Design the part that carries a motor's magnet ring on a ball screw and clamps the inner rings of two thrust bearings. It turns at 8,400 rpm and passes 0.47 Nm and 1,740 N axially.

Datum: rear face of the bearing pair; rearward is positive.
- Bearings: 10 mm bore, from -12 to 0. Each may be 0.25 mm narrow. The inner ring's face reaches 13.6 mm diameter.
- Ahead of the pair, a collar on the screw presses on the first inner ring.
- Screw: 5.99 mm journal, with a flat 0.5 mm deep and 6 mm long centred at 7.
- M6 nut, 10 mm across flats, tightening forward from 43.3.
- Magnet ring: 12 mm bore, 27 mm outside, from 11 to 43. It must go on after the nut, and must not be squeezed.
- A fixed ring with a 19 mm hole surrounds the space from 0 to 3.5.

Yearly need: 24.

One stepped sleeve does both jobs, turned from 303 stainless with a 6 mm bore.

The front journal is 10.01 mm, ground to m5 for the bearings. A 1 mm groove at its root, 9.6 mm across, lets the wheel run out. The journal ends 0.75 mm short of the pair's front face, so the collar still reaches the rings when both bearings are 0.25 mm narrow.

A 13.5 mm shoulder presses the inner rings and clears the fixed ring by 2.75 mm. It is 11 mm long, which leaves room for an M3 set screw over the flat. That and the nut's grip pass the torque.

Behind it the magnet seat is 11.94 mm, for a thin glue film. The nut's corners measure about 11.5 mm, so the magnets slide over it. The sleeve ends 0.3 mm beyond the magnets, and the nut bears on steel alone. The nut's face may be only 8.9 mm across, countersunk to 6.75 mm: 1,740 N on those 26 mm² is 67 MPa, and the tightening force comes on top. At 303's yield of 190 MPa the face takes 4,900 N in all, which leaves 3,200 N for tightening. So the nut gets 2.5 Nm beyond its running torque: at 0.2 x 6 mm that is about 2,100 N, enough to keep the rings clamped under 1,740 N. The usual 10 Nm for M6 would make 8,300 N and crush the face.

CAD program (CadQuery, mm):

```python
"""Rotor sleeve. Z = 0 is its front end, 11.25 mm ahead of the bearing pair's rear face; Z runs rearward.

The stations (..._X) count from a point 16 mm ahead of that rear face.
"""

import cadquery as cq

LEAD_IN = 0.3
CLAMP = 3
JOURNAL_D = 6
THRUST_PRESS = 0.01
WHEEL_RELIEF_D, WHEEL_RELIEF_W = 9.6, 1  # the grinding wheel runs out here, at the sleeve's shoulder
THRUST_BEARING = (10, 22, 6)  # 7900, a pair back to back
THRUST_X = 4
THRUST_END_X = THRUST_X + 2 * THRUST_BEARING[2]
CLAMP_GAP = 0.75  # the sleeve ends this far short of the pair's front face, as the bearings may each be 0.25 narrow (ISO 492)
SHOULDER_D = 13.5
SLEEVE_X, SLEEVE_END_X, SET_SCREW_X = THRUST_X + CLAMP_GAP, 59.3, 23
ROTOR_BORE = 12
GLUE_GAP = 0.06
STATOR_X = 27


def turned(*points):
    """A body of revolution about Z, from (diameter, z) corners."""
    return (
        cq.Workplane("XZ")
        .polyline([(d / 2, z) for d, z in points])
        .close()
        .revolve(360, (0, 0, 0), (0, 1, 0))
    )


SLEEVE_BORE = JOURNAL_D
SLEEVE_LENGTH = SLEEVE_END_X - SLEEVE_X

journal, seat, c = THRUST_BEARING[0] + THRUST_PRESS, ROTOR_BORE - GLUE_GAP, LEAD_IN
front, rear = THRUST_END_X - SLEEVE_X, STATOR_X - SLEEVE_X
sleeve = turned(
    (SLEEVE_BORE + 2 * c, 0), (journal - 2 * c, 0), (journal, c), (journal, front - WHEEL_RELIEF_W),
    (WHEEL_RELIEF_D, front - WHEEL_RELIEF_W), (WHEEL_RELIEF_D, front), (SHOULDER_D, front),
    (SHOULDER_D, rear), (seat, rear), (seat, SLEEVE_LENGTH - c), (seat - 2 * c, SLEEVE_LENGTH),
    (SLEEVE_BORE, SLEEVE_LENGTH), (SLEEVE_BORE, c),
)
set_screw = (
    cq.Workplane("XZ", origin=(0, 0, SET_SCREW_X - SLEEVE_X))
    .circle(CLAMP / 2)
    .extrude(-SHOULDER_D / 2)
)

result = sleeve.cut(set_screw)
```
